- Seals a plastic filter louvre to the painted metal wall of an outdoor electronics hull.
- Louvre flange: 98 mm square, corners of 4 mm radius, only 2 mm thick.
- Wall: flat, with a round air opening of 86 mm on the same centre, which must stay free.
- Four M4 screws on an 82.5 mm square clamp the flange; nothing else sets the gap.
- Rain and dust to IP55, sunlight, −20 to +50 °C.
- 240 a year.

A thin plastic flange held only at its corners bows if the gasket is hard, so the seal has to be soft and give way under little force. I chose soft closed-cell EPDM sponge, which also stands weather and frost.

It is 1.5 mm thick and squeezed to 1. A third of squeeze takes up paint and small waves in the wall, and needs only about 0.05 N/mm², or 0.05 × 6 = 0.3 N per mm of side. Between two screws the louvre's frame, 11 mm wide and 9 mm deep with its flange, in a plastic of about 2300 N/mm², bows by 5 × 0.3 × 82.5⁴/(384 × 2300 × 668) = 0.12 mm of the 0.5 mm of squeeze, so the middle of each side stays pressed. Solid EPDM sheet, 1 mm thick and squeezed to 0.8, is too hard here. Even at 40 Shore A it needs about 0.4 N/mm² for that, or 2.4 N per mm of side, and the frame would bow by 0.9 mm, far more than the 0.2 mm of squeeze. The middle of each side would then not be pressed, and rain could get in. With no spacer to set the gap, the screws must be tightened with care.

The outline follows the flange, 98 mm square with 4 mm corners, and the hole matches the 86 mm opening, so no rubber hangs in the air stream. The narrowest land, at the middle of each side, is (98 − 86)/2 = 6 mm. The screw holes are 4.5 mm and lie outside the opening with 13 mm of rubber between. A laser cuts it from sheet, with no die to keep.

The model, in FreeCAD, with the sponge at its free thickness:

```python
"""Vent gasket."""

import FreeCAD as App
import Part
from FreeCAD import Vector

THIN_FOAM = (1.5, 1)  # soft closed-cell EPDM sponge, free and fitted
CLEAR = {3: 3.4, 4: 4.5, 5: 5.5, 6: 6.6, 8: 9}
VENT_W = 98
VENT_D = 86
VENT_HOLES = 82.5


def grid(dx, dy):
    return [(i * dx / 2, j * dy / 2) for j in (-1, 1) for i in (-1, 1)]


VENT_SCREWS = grid(VENT_HOLES, VENT_HOLES)

gasket = Part.makeBox(VENT_W, VENT_W, THIN_FOAM[0], Vector(-VENT_W / 2, -VENT_W / 2, 0))
corners = [e for e in gasket.Edges if e.BoundBox.ZLength > THIN_FOAM[0] / 2]
gasket = gasket.makeFillet(4, corners)

gasket = gasket.cut(Part.makeCylinder(VENT_D / 2, THIN_FOAM[0] + 2, Vector(0, 0, -1)))
for x, y in VENT_SCREWS:
    gasket = gasket.cut(Part.makeCylinder(CLEAR[4] / 2, THIN_FOAM[0] + 2, Vector(x, y, -1)))

result = gasket
Part.show(result)
```
